Two equal links, side by side, carry the closing push in a circuit breaker from a lever down to a crank. Please design the link; we need 4,000 a year.

The upper pin is 12 mm, the lower one 10 mm, and they are 100 mm apart. Both pins swing through 36 degrees in about 30 ms while the links stay nearly upright. The pair is pressed together lengthwise with up to 3,400 N.

Between the links there is an 11 mm space for a roller above and the crank below. The lower pin has 21.6 mm between its head and its clip, for everything on it. A shaft hub passes 18 mm from the upper pin's centre. The mechanism is greased, runs indoors, and must last 10,000 operations.

With 11 mm taken from 21.6, each link may be 5.3 mm thick. Plate of 5 mm fits and leaves 0.6 mm of float in all. The outline is cut by laser from S355; both eyes are reamed in a jig, because the pair must match in length. Zinc protects it, with the bores masked.

Each link takes 1,700 N. The pressure in the smaller eye is 1,700 / (10 x 5) = 34 MPa, and the shank, 22 x 5 mm, sees 15 MPa. As a strut 100 mm long it would buckle only near 31 kN, by Johnson's formula; Euler's would give 47 kN, but that is 432 MPa, past the steel's yield of 355 MPa.

The sides are straight and the ends round, 22 mm wide throughout. That leaves 5 mm of metal round the 12 mm eye and 6 mm round the other. The 11 mm end radius clears the shaft hub by 7 mm.

The part in build123d (millimetres):

```python
"""Drive link, drawn lying: its origin is the lower pin's eye, and x runs up to the upper pin's."""

import math
from build123d import *

MAIN = (141, 126)
LEVER = (141, 226)
PIN_D = 10
ROLLER_PIN_D = 12
LINK_T = 5
DRIVE_LINK_W = 22


def polar(radius, angle, centre=(0, 0)):
    return (centre[0] + radius * math.cos(math.radians(angle)), centre[1] + radius * math.sin(math.radians(angle)))


def heading(p, q):
    return math.degrees(math.atan2(q[1] - p[1], q[0] - p[0]))


CUT = Mode.SUBTRACT
UP = (Align.CENTER, Align.CENTER, Align.MIN)


def hull(p, r, q, s):
    """Two circles and the tangents between them: the outline of a link or lever."""
    along = heading(p, q)
    out = math.degrees(math.acos((r - s) / math.dist(p, q)))
    a, b, c, d = polar(r, along - out, p), polar(s, along - out, q), polar(s, along + out, q), polar(r, along + out, p)
    return Face(Wire([Edge.make_line(a, b), Edge.make_three_point_arc(b, polar(s, along, q), c), Edge.make_line(c, d), Edge.make_three_point_arc(d, polar(-r, along, p), a)]))


def slab(face, start, end, mode=Mode.ADD, on=Plane.XY):
    """Extrudes a sketch from start to end along the normal of its plane."""
    extrude(on.offset(start) * face, amount=end - start, dir=on.z_dir, mode=mode)


def disc(d, start, end, *places, mode=Mode.ADD, on=Plane.XY):
    with Locations(*[on.location * Pos(u, v, start) for u, v in places or [(0, 0)]]):
        Cylinder(d / 2, end - start, align=UP, mode=mode)


def drill(d, *places, on=Plane.XY):
    disc(d, -700, 700, *places, mode=CUT, on=on)


length = math.dist(MAIN, LEVER)
width = DRIVE_LINK_W
t = LINK_T
first = PIN_D
second = ROLLER_PIN_D

with BuildPart() as part:
    slab(hull((0, 0), width / 2, (length, 0), width / 2), 0, t)
    drill(first)
    drill(second, (length, 0))

result = part.part
```
